- On the rear end of each tooth in a servo motor's stator, this part keeps the coil off the steel and holds its two wire ends.
- Datum: motor axis, x along the tooth, z = 0 on the core's end.
- Tooth: 3.2 mm wide from x 12.7 to 16. Its tip starts at radius 12; the yoke ends at radius 18.
- Core features: a 1 mm hole at x 16.4; pegs 0.8 mm across and 0.25 high at x 13.2 and 14.8.
- Slot films lie along both sides of the tooth and run 1.2 mm past the core.
- Coil: 0.22 mm wire, 1.8 mm deep in all.
- Two brass posts, 0.6 mm thick, at x 16.6, y ±1.6, each wrapped with wire. They carry motor voltage from a 200 V drive.
- A circuit board rests at z 3.6.
- A rib of 35.4 mm bore must slide past. The next tooth stands at 30°.
- Up to 130 °C, then potted. 1,200,000 a year.

Heat, soldering next to the posts and thin walls point to PPS-GF40, injection moulded.

The wire turns over a saddle 1.6 mm high with 0.4 mm radii. The saddle is as wide as the tooth, so the slot films lap straight over its sides. The coil tops out at 1.6 + 1.8 = 3.4 mm, and the end walls stand 3.6 mm high. The board therefore rests on plastic, 0.2 mm above the wire.

At its foot the outer wall widens to a ledge 2.3 mm high, which carries the posts. It ends at 35.1 mm diameter, 0.15 mm a side inside the rib. The post holes are 0.56 mm for a press fit and stop 0.7 mm above the core, which insulates them from it. The wall is cut away 1.8 mm square round each post to leave room for the wraps.

A 0.9 mm peg locates the part in the yoke. Two shallow pockets clear the core's pegs.

The part in build123d (millimetres):

```python
"""Rear insulator. Its outer wall has a ledge with holes for the posts, and is open round them for the wire's wraps; the board rests on what is left."""

from math import dist
from build123d import *

SIDE = 40
MOULD_DRAFT = 0.6
LEAD_IN = 0.3
MOULD_PLAY = 0.1
STATOR_BORE = 24
TOOTH_W = 3.2
TIP_X = 12.7
YOKE_X = 16
PEG_X = 16.4
PEG_D = 1
PEG_L = 0.9
INTERLOCK_AT = [(13.2, 0), (14.8, 0)]
INTERLOCK_D = 0.8
INTERLOCK_H = 0.25
INSULATOR_D, INSULATOR_H, INNER_WALL_W, OUTER_WALL_W, SADDLE_H, SADDLE_R = 33.7, 3.6, 5.8, 7, 1.6, 0.4
LEDGE_D, LEDGE_H, WRAP_ROOM_W = 35.1, 2.3, 1.8
POST_X = 16.6
POST_Y = 1.6
POST_FOOT = 0.7
POST_HOLE_D = 0.56
UP = (Align.CENTER, Align.CENTER, Align.MIN)
DOWN = (Align.CENTER, Align.CENTER, Align.MAX)


def contour(*corners):
    """A face through corners (x, y), or (x, y, radius) where they are rounded."""
    points = [c[:2] for c in corners]
    clockwise = sum(a[0] * b[1] - a[1] * b[0] for a, b in zip(points, points[1:] + points[:1])) < 0
    with BuildSketch() as face:
        Polygon(*(points[::-1] if clockwise else points), align=None)
        for radius in sorted({c[2] for c in corners if c[2:]}):
            places = [c[:2] for c in corners if c[2:] == (radius,)]
            fillet([v for v in face.vertices() if any(dist((v.X, v.Y), p) < 1e-4 for p in places)], radius)
    return face.sketch


def drafted(plane, sketch, height, angle):
    """The sketch raised from the plane, or sunk if height is negative, with walls that lean in by the draft angle."""
    solids = []
    for face in sketch.faces():
        with BuildPart() as prism:
            extrude(face, height, dir=(0, 0, 1))
            walls = prism.faces().filter_by(lambda f: abs(f.normal_at().Z) < 0.5)
            draft(walls, Plane.XY, angle if height > 0 else -angle)
        solids.append(plane * prism.solid())
    return Part(solids)


def outer_wall(diameter):
    with BuildSketch() as wall:
        with Locations((YOKE_X, 0)):
            Rectangle(SIDE, OUTER_WALL_W, align=(Align.MIN, Align.CENTER))
        Circle(diameter / 2, mode=Mode.INTERSECT)
    return wall.sketch


def insulator_walls():
    with BuildSketch() as walls:
        Rectangle(TIP_X, INNER_WALL_W, align=(Align.MIN, Align.CENTER))
        Circle(STATOR_BORE / 2, mode=Mode.SUBTRACT)
        add(outer_wall(INSULATOR_D))
    return walls.sketch


def make_front_insulator():
    """Caps one end of a tooth: a saddle for the wire between two walls. It is as wide as the tooth, so that the liners lap over it."""
    w = TOOTH_W / 2
    with BuildPart() as insulator:
        extrude(Plane.YZ.offset(TIP_X - LEAD_IN) * contour((-w, 0), (w, 0), (w, SADDLE_H, SADDLE_R), (-w, SADDLE_H, SADDLE_R)),
                YOKE_X - TIP_X + 2 * LEAD_IN)
        add(drafted(Plane.XY, insulator_walls(), INSULATOR_H, MOULD_DRAFT))
        with Locations((PEG_X, 0)):
            Cylinder((PEG_D - MOULD_PLAY) / 2, PEG_L, align=DOWN)
        chamfer(insulator.edges().group_by(Axis.Z)[0], 0.15)
    return insulator.part


with BuildPart() as insulator:
    add(make_front_insulator())
    add(drafted(Plane.XY, outer_wall(LEDGE_D), LEDGE_H, MOULD_DRAFT))
    with Locations((POST_X, -POST_Y, LEDGE_H), (POST_X, POST_Y, LEDGE_H)):
        Box(WRAP_ROOM_W, WRAP_ROOM_W, INSULATOR_H, align=UP, mode=Mode.SUBTRACT)
        Hole(POST_HOLE_D / 2, LEDGE_H - POST_FOOT)
    with Locations(*INTERLOCK_AT):
        Hole((INTERLOCK_D + 2 * MOULD_PLAY) / 2, INTERLOCK_H + MOULD_PLAY)

result = insulator.part
```
